Thirty times a year we need a cover for the motor on top of a vertical slide; it also carries the motor's driver board. The datum is the motor's axis at the cover's open lower edge: x forward, y sideways, z up.

- Motor, brake and encoder: 42 mm square, top at z 45.
- Four pillars with M3 threads end at z 44, at x ±20.5, y ±22.5.
- The board, 50 x 44 mm, stands upright behind the motor on 10 mm spacers: M3 at y ±21, z 9 and 37. Cover and board must lift off together.
- From outside, one must reach the board's terminals (wires leave sideways at +y, z 16 to 30; screws face back at y 21) and see a 3 mm lamp at y 7, z 40.
- A moving block passes at x 33; stay behind x 32.

No load but handling; warm motor inside.

At 30 a year no mould pays for itself, and sheet metal would need separate bosses. I print the cover in PA12 powder, where openings cost nothing extra.

It is a five-sided box, 71 x 55 x 48 mm, with walls of about 2 mm. The board sets the width: 50 mm inside 51.2 mm. The front wall ends at x 30, 3 mm short of the moving block. The roof's underside is at z 46, 1 mm above the encoder. Four 7 mm bosses reach down 2 mm to the pillars, and counterbores 1.5 mm deep take part of the screw heads, leaving 2.5 mm of plastic under them.

The rear wall has four 3.4 mm holes for the board's spacers, a 4 x 15 mm slot for the terminal screws and a 4.2 mm hole for the lamp. A 9 x 18 mm window in the side lets the motor wires reach the terminals. The other cables come in through the open underside.

The part in build123d (millimetres):

```python
"""Motor box. Stands on four pillars and lifts off with the driver board; origin on the motor's axis, at its open underside."""

from build123d import *

ADD = Mode.ADD
CUT = Mode.SUBTRACT
BACK = (-1, 0, 0)
UP = (0, 0, 1)
SIDES = (-1, 1)  # near, far
CLEAR = {2: 2.4, 2.5: 2.9, 3: 3.4, 4: 4.5, 5: 5.5, 6: 6.6, 8: 9, 10: 10.4}
SINK = {3: 6, 4: 8, 5: 9.5, 6: 11}  # counterbores for ISO 4762 heads
SLIDE_HALF = 113
PLATE_T = 8
MOTOR_Z = SLIDE_HALF + PLATE_T
BOX_X, BOX_HALF, BOX_H, BOX_WALL, BOX_Z, BOX_SINK = (-41, 30), 27.5, 48, 2, 132, 1.5
PILLAR_L, PILLARS = 55, [(a * 20.5, b * 22.5) for a in SIDES for b in SIDES]
SPACER_L, BOX_BOARD_Z = 10, 23
BOARD_HOLES = [(a * 21, b * 14) for a in SIDES for b in SIDES]
TERMINAL_AT = (21, 0)
LAMP_AT = (7, -17)


def on(point, out):
    """A place on a face, with its z axis pointing out of it."""
    return Location(Plane(origin=point, x_dir=(0, 1, 0) if out[0] else (1, 0, 0), z_dir=out))


def both(half):
    return -half, half


def outline(*corners, mode=ADD):
    """A polygon in the open sketch; a corner is (u, v) or (u, v, radius)."""
    face = Face(Wire.make_polygon([c[:2] for c in corners]))
    for u, v, r in (c for c in corners if len(c) == 3):
        face = face.fillet_2d(r, [face.vertices().sort_by_distance((u, v, 0))[0]])
    add(face if face.normal_at().Z > 0 else -face, mode=mode)


def patch(u, v, radius=0, mode=ADD):
    """A rectangle between limits in the open sketch."""
    with Locations((sum(u) / 2, sum(v) / 2)):
        size = abs(u[1] - u[0]), abs(v[1] - v[0])
        RectangleRounded(*size, radius, mode=mode) if radius else Rectangle(*size, mode=mode)


def block(x, y, z, mode=ADD):
    with Locations((sum(x) / 2, sum(y) / 2, sum(z) / 2)):
        Box(*(abs(b - a) for a, b in (x, y, z)), mode=mode)


def boss(points, out, d, height, mode=ADD):
    with Locations(*(on(p, out) for p in points)):
        Cylinder(d / 2, height, align=(Align.CENTER, Align.CENTER, Align.MIN), mode=mode)


def turned(*profile):
    """A solid of revolution about z through (radius, z)."""
    with BuildPart() as part:
        with BuildSketch(Plane.XZ):
            outline(*profile)
        revolve(axis=Axis.Z)
    return part.part


def stepped(points, out, *profile):
    """Holes of a profile (diameter, depth), from the face inward."""
    cutter = turned((0, -profile[0][1]), *((d / 2, -z) for d, z in profile), (0, -profile[-1][1]))
    with Locations(*(on(p, out) for p in points)):
        add(cutter, mode=CUT)


def drilled(points, out, d, depth):
    stepped(points, out, (d, 0), (d, depth))


def counterbored(points, out, size, sink, depth):
    stepped(points, out, (SINK[size], 0), (SINK[size], sink), (CLEAR[size], sink), (CLEAR[size], depth))


inside, rear = BOX_H - BOX_WALL, BOX_X[0] + BOX_WALL
seat = MOTOR_Z + PILLAR_L - BOX_Z
with BuildPart() as part:
    with BuildSketch():
        patch(BOX_X, both(BOX_HALF), 1.5)
    extrude(amount=BOX_H)
    block((rear, BOX_X[1] - BOX_WALL), both(BOX_HALF - BOX_WALL + 0.1), (0, inside), CUT)
    boss([(*p, seat) for p in PILLARS], UP, 7, inside - seat)
    counterbored([(*p, BOX_H) for p in PILLARS], UP, 3, BOX_SINK, BOX_H - seat)
    drilled([(BOX_X[0], x, BOX_BOARD_Z + y) for x, y in BOARD_HOLES], BACK, CLEAR[3], BOX_WALL)
    block((rear + 1, rear + SPACER_L), (BOX_HALF - BOX_WALL, BOX_HALF), (BOX_BOARD_Z - 9, BOX_BOARD_Z + 9), CUT)  # window to the terminals
    block((BOX_X[0], rear), (TERMINAL_AT[0] - 2, TERMINAL_AT[0] + 2), (BOX_BOARD_Z - 7.5, BOX_BOARD_Z + 7.5), CUT)  # and to their screws
    drilled([(BOX_X[0], LAMP_AT[0], BOX_BOARD_Z - LAMP_AT[1])], BACK, 4.2, BOX_WALL)  # for the lamp

result = part.part
```
